Behind the doors of a knitting machine a frame turns at 30 rpm and winds the cloth. This panel fills the middle of a right-hand door leaf. Operators must see the cloth through it, and nobody should reach the frame.

Datum: the machine's upright axis, the floor, and bearings from the front.

- Two curved rails, radius 1,425 mm, bound the field: one has its upper side at z 372.5, the other its underside at z 875.5.
- At the ends stand 25 mm round tubes, at bearings 0.6° and 55.2°, radius 1,428.
- The turning frame sweeps out to radius 1,299, where it moves at 4.1 m/s (1.3 m × 3.14 rad/s).
- Lint must not close the view.
- Heat from joining must not buckle the panel.
- 360 a year.

View and protection pull against each other here, and protection sets the mesh. The frame passes 125 mm behind the panel (1,424 − 1,299). An arm fits through openings of 50 mm, and for these ISO 13857 asks a distance of 850 mm; for square openings of 30 mm at most it asks 120 mm. This panel has 308 square openings of 29 mm, in 28 columns and 11 rows, which leaves 1 mm for cutting and rolling. The slits and the end gap described below are about 12 mm wide at most, and ask no more than 120 mm either. The frame is therefore out of reach through this panel.

The view pays for it: about 57% of the mesh is open, against 71% with 50 mm openings and the same bars. Still smaller openings would cost more view and hold more lint.

The panel is 2 mm steel DC01, laser-cut flat and then rolled to 1,425 mm. The bars between the openings are 9 mm wide. Corners of 4 mm radius avoid sharp notches in them.

It is welded in. Along the upper rail, five slits of 200 mm leave tabs, 49 mm long between the slits. There, only the tabs can be welded, which limits the heat that goes into the thin sheet. Two more slits, 186 mm high, do the same beside the tube at the front end. The lower edge has no slits, so the welder must space the stitches there: 50 mm of weld in every 250 mm, as along the top.

At the other end the sheet stops about 10 mm short of the tube. The cut edges are brushed before coating.

The model, in CadQuery:

```python
"""Right lattice. Slits lie between the welding tabs."""

from math import asin, degrees, hypot
import cadquery as cq

LEGS = (60, -60, 180)  # bearings of the machine's legs; this leaf hangs on the first
DOOR_R = 1425
DOOR_TUBE = 25
DOOR_LEAD = 100
DOOR_T = 2
STILE_R = hypot(DOOR_R, DOOR_LEAD)
MEET_X = 15
STILE_OFF = 120
MEET_A, STILE_A = degrees(asin(MEET_X / STILE_R)), LEGS[0] - degrees(asin(STILE_OFF / STILE_R))
LOW_RAIL_Z = 360
WAIST_Z = 888
MESH, MESH_PITCH, MESH_COLUMNS, MESH_ROWS, MESH_START, MESH_Z = 29, 38, 28, 11, 126, 408  # openings of 30 at most: the frame passes 125 behind
MESH_CORNER = 4
EDGE_SLIT = 12
TAB_A = 0.51


def door_sheet(z0, z1, start, end):
    return (
        cq.Workplane("XZ")
        .moveTo(DOOR_R, (z0 + z1) / 2)
        .rect(DOOR_T, z1 - z0 - DOOR_TUBE)
        .revolve(end - start, (0, 0, 0), (0, 1, 0))
        .rotate((0, 0, 0), (0, 0, 1), start - 90)
    )


def panel_windows(places, width, height):
    """Round-cornered holes through a panel, along the x axis of each place."""
    tool = cq.Workplane("XY").box(20, width, height).edges("|X").fillet(MESH_CORNER).val()
    return cq.Workplane(obj=cq.Compound.makeCompound([tool.moved(place) for place in places]))


def on_door(bearing, z):
    return cq.Location((0, 0, 0), (0, 0, 1), bearing - 90) * cq.Location((DOOR_R, 0, z))


result = (
    door_sheet(LOW_RAIL_Z, WAIST_Z, MEET_A + TAB_A, STILE_A - 0.9)
    .cut(panel_windows([on_door(a, WAIST_Z - DOOR_TUBE / 2) for a in range(8, 50, 10)], 200, 14))
    .cut(panel_windows([on_door(MEET_A + TAB_A, z) for z in (500, 710)], 2 * EDGE_SLIT, 186))
    .cut(
        panel_windows(
            [
                on_door(degrees((MESH_START + MESH_PITCH * i) / DOOR_R), MESH_Z + MESH_PITCH * j)
                for i in range(MESH_COLUMNS)
                for j in range(MESH_ROWS)
            ],
            MESH,
            MESH,
        )
    )
)
```
